- Purpose: keep the oil spray of two outlet valves in a vacuum pump's oil box away from the gas outlet. 2,400 a year.
- Datum: the pump's middle plane (x) and the box's mouth (z).
- Box inside: 199 mm long, 132 mm wide at the mouth and 125 mm at the far end. There two bosses for the sight glass's screws, at x = -19 and 19 mm, stand 6 mm in from the wall and reach down to this piece's height.
- The valves blow upward at x = -20, z = 59 and 139 mm.
- Gas outlet in the roof at x = -40, z = 177 mm, thread 26.4 mm. Oil filler in the roof at x = 40, z = 177 mm; oil poured in must run down freely.
- Support: four M4 screws at x = 13, z = 53.5, 64.5, 133.5 and 144.5 mm, on spacers that end 9 mm above the highest oil level.
- The box is slid on over this piece, lengthwise.
- Oil mist, water vapour, up to 80 °C.

The gas has to get out while the spray stays below, so I make a flat roof over both valves and leave the way open round its edges. There the gas turns and drops its oil.

The sheet is 118 mm wide and runs from z = 18 to 191 mm. That leaves 18 mm at the mouth, 8 mm at the far end (2 mm at the two bosses) and at least 3.5 mm along each side, which also lets the drafted box slide over it. It reaches past the outlet's thread on every side, so no spray can rise straight up into the outlet.

Under the filler a 20 mm hole lets fresh oil fall through. It lies 80 mm from the outlet.

It carries only its own 0.24 kg, so 1.5 mm is enough. Stainless steel stands the water in the mist without a coating that could flake into the oil. Laser cutting makes the outline and the four 4.5 mm screw holes in one step, and tumbling takes off the burr.

CAD program (build123d, mm):

```python
"""Baffle, drawn flat with its underside on Z = 0 and its top up.

X is the brief's x. Y runs against the brief's z, from an origin 100 mm outside the box's mouth: Y = -(z + 100).
"""

from build123d import *

CUT = Mode.SUBTRACT
SIDES = (1, -1)
TOP = 117
HIGH_L = 90
LOW_L = 26
FRONT_L = 14
MIDDLE_L = 22
FLAP_SCREW_X = 13
FLAP_SCREW_Z = 5.5
SHEET_T = 1.5
BAFFLE_W = 118
BAFFLE_Z = (118, 291)
BLOCK_L = 100
FILLER_AT = (40, TOP, 177)
Z_HIGH = BLOCK_L + FRONT_L
Z_MIDDLE = Z_HIGH + HIGH_L
Z_LOW = Z_MIDDLE + MIDDLE_L
Z_BOX = BLOCK_L
STAGES = ((HIGH_L, Z_HIGH + HIGH_L / 2), (LOW_L, Z_LOW + LOW_L / 2))
FLAP_SCREWS = [(FLAP_SCREW_X, z + s * FLAP_SCREW_Z) for _, z in STAGES for s in SIDES]

with BuildPart() as part:
    with BuildSketch():
        with Locations((0, -sum(BAFFLE_Z) / 2)):
            RectangleRounded(BAFFLE_W, BAFFLE_Z[1] - BAFFLE_Z[0], 4)
        for (x, z), d in (((FILLER_AT[0], Z_BOX + FILLER_AT[2]), 20), *[(p, 4.5) for p in FLAP_SCREWS]):
            with Locations((x, -z)):
                Circle(d / 2, mode=CUT)
    extrude(amount=SHEET_T)

result = part.part
```
